A lifting deck has two rectangular frames of 30 mm square tube, one above the other with 79 mm between them. Short uprights hold them apart and make one deep frame. Please design the upright.

Skirts cover the outside, flush with the tubes, so it may not stand out there. At some of the positions a roller track is welded to the upright's inner face. The roller pushes up with as much as 1.5 kN, 35 mm inside the centre line of the tubes. Everything is welded and then painted, and used outdoors. Each deck takes eight, which makes 960 a year, so keep it simple.

The roller's push is off centre, so the upright must resist bending more than compression: 1.5 kN x 35 mm = 53 N m.

A length of 30 x 30 x 2 mm mild steel tube, of the same width as the frames, has a section modulus of about 1,870 mm³. That gives 28 MPa, plus 7 MPa from the direct force. Flat bar of the same weight would be weak in one direction; the square tube is equally stiff both ways and can be welded in any way round.

Its faces are flush with the frame tubes, which keeps the outside clear for the skirt and gives the roller track a flat face to be welded to.

It is sawn square to 79 mm and has no holes. The frame tubes close its ends once it is welded in, and it is painted with the deck.

The model, in OpenSCAD:

```openscad
// Deck post.

$fn = 96;

rail = 30;
rail_wall = 2;
deck_h = 142;
deck_t = 3;
deck_post_l = deck_h - deck_t - 2 * rail;

eps = 0.01;

function tube_radius(wall) = 1.5 * wall;

module rounded_rect(w, h, r) {
    offset(r = r)
        square([w - 2 * r, h - 2 * r], center = true);
}

module tube(w, h, wall, length) {
    rotate([90, 0, 90])
        difference() {
            linear_extrude(height = length, center = true)
                rounded_rect(w, h, tube_radius(wall));
            linear_extrude(height = length + 2 * eps, center = true)
                rounded_rect(w - 2 * wall, h - 2 * wall, tube_radius(wall) - wall);
        }
}

tube(rail, rail, rail_wall, deck_post_l);
```
